- Closes the filling hole of a 250 ml water tank in a floor robot; opened by hand, often daily.
- Datum: top face of the tank, at the middle of the hole.
- The hole is 14 mm in diameter, in a plate that lies from −2 to −4, with a 0.4 mm chamfer on top.
- The recess above the plate has radius 10.5 round the hole. It narrows to radius 5.5 round a point 18 mm to one side.
- The tank slides under a cover only 0.4 mm above its top face.
- A pump draws 5 ml a minute, so air must get in.
- Clean water, perhaps with a little floor cleaner. The tank is carried by hand and may be tilted.
- Yearly need: 60,000.

Silicone stays soft for years in water and cleaner, and can be pulled off an undercut both in the mould and in the tank. It is pressed in a simple two-part mould.

The stem is 14.6 mm in diameter, so the 14 mm hole squeezes it by 0.3 mm all round. A bead of 15.4 mm just below the plate holds it in, and a taper under that leads it home. The stem is a hollow ring with a wall of about 2 mm, which lets the bead fold inward.

The head fills the 2 mm recess and ends flush, clear of the cover. A tab reaches 15 mm from the middle; the recess runs on to 23.5, so a fingertip reaches its end. A tab 2 mm thick to its end would lie flat on the recess's floor, with no gap to get under it. So the underside of its last 4 mm is cut away by 1 mm, and a fingernail can lift it. The thin end has a radius of 0.5 mm at its root, as a sharp corner there could start a tear.

A 1.3 mm hole lets air in behind the water. With clean water, surface tension holds back about 4 × 0.072 / 0.0013 = 220 Pa, or 22 mm of water. Floor cleaner can lower it to about 0.03 N/m, which leaves 4 × 0.03 / 0.0013 = 92 Pa, or 9.4 mm. A small splash stays in, but a full tank that is tilted or held upside down will drip.

CAD program (build123d, mm):

```python
"""Fill plug."""

from math import acos, atan2, cos, degrees, hypot, radians, sin
from build123d import *

WALL = 2
DRAFT = 0.6


def polar(r, angle, centre=(0, 0)):
    return centre[0] + r * cos(radians(angle)), centre[1] + r * sin(radians(angle))


def bearing_to(a, b):
    return degrees(atan2(b[1] - a[1], b[0] - a[0]))


def disc(at, d):
    with BuildSketch() as sketch:
        with Locations(at):
            Circle(d / 2)
    return sketch.sketch


def discs(points, d):
    return [disc(at, d) for at in points]


def outline(*corners):
    """A polygon; a third number rounds that corner."""
    if sum(a[0] * b[1] - a[1] * b[0] for a, b in zip(corners, corners[1:] + corners[:1])) < 0:
        corners = corners[::-1]
    with BuildSketch() as sketch:
        Polygon(*(corner[:2] for corner in corners), align=None)
        for x, y, r in (corner for corner in corners if len(corner) == 3):
            fillet(sketch.vertices().sort_by_distance((x, y, 0))[0], r)
    return sketch.sketch


def loop(a, ra, b, rb):
    """Two circles and the straight runs that join them."""
    way, lean = bearing_to(a, b), degrees(acos((ra - rb) / hypot(b[0] - a[0], b[1] - a[1])))
    with BuildSketch() as sketch:
        with BuildLine():
            ThreePointArc(polar(ra, way + lean, a), polar(ra, way + 180, a), polar(ra, way - lean, a))
            Line(polar(ra, way - lean, a), polar(rb, way - lean, b))
            ThreePointArc(polar(rb, way - lean, b), polar(rb, way, b), polar(rb, way + lean, b))
            Line(polar(rb, way + lean, b), polar(ra, way + lean, a))
        make_face()
    return sketch.sketch


AXES = {"z": (Plane.XY, 1), "x": (Plane.YZ, 1), "y": (Plane.XZ, -1)}


def prism(sketches, a, b, along="z", draft=DRAFT):
    plane, way = AXES[along]
    a, b, solids = way * a, way * b, []
    for sketch in sketches if isinstance(sketches, list) else [sketches]:
        for face in sketch.faces():
            solid = Solid.extrude(Pos(0, 0, a) * face, (0, 0, b - a))
            if draft and abs(b - a) > 3:
                sides = [f for f in solid.faces() if abs(f.normal_at().Z) < 0.5]
                solid = solid.draft(sides, Plane((0, 0, a), z_dir=(0, 0, b - a)), draft)
            solids.append(plane.location * solid)
    return solids


def spun(*profile, at=(0, 0)):
    """A profile of (radius, z) turned about an upright axis."""
    return Pos(*at) * Rot(0, 0, 180) * Solid.revolve(Plane.XZ.location * outline(*profile).face(), 360, Axis.Z)


def join(*solids):
    add(list(solids))


def cut(*solids):
    add(list(solids), mode=Mode.SUBTRACT)


def pad(sketches, a, b, along="z", draft=DRAFT):
    join(*prism(sketches, a, b, along, draft))


def bore(points, d, a, b, along="z", lead=0):
    """Straight holes from a to b, with a lead-in chamfer at a."""
    solids = prism(discs(points, d), a, b, along, 0)
    if lead:
        plane, way = AXES[along]
        mouth, deep = way * a, way * (a + (lead if b > a else -lead))
        solids += [plane.location * spun((0, mouth), (d / 2 + lead, mouth), (d / 2, deep), (0, deep), at=at) for at in points]
    cut(*solids)


with BuildPart() as bung:
    pad(loop((0, 0), 10, (0, -11), 4), 0, -WALL)
    join(spun((7.3, -WALL), (7.3, -4.1), (7.7, -4.4), (6.4, -6), (5.2, -6), (5.2, -WALL)))
    bore([(0, 0)], 1.3, 0, -WALL)  # vent
    cut(*prism(outline((-16, -WALL - 1), (-16, 1 - WALL), (-11, 1 - WALL, 0.5), (-11, -WALL - 1)), -6, 6, "x", 0))  # room for a fingernail under the tab's end

result = bung.part
```
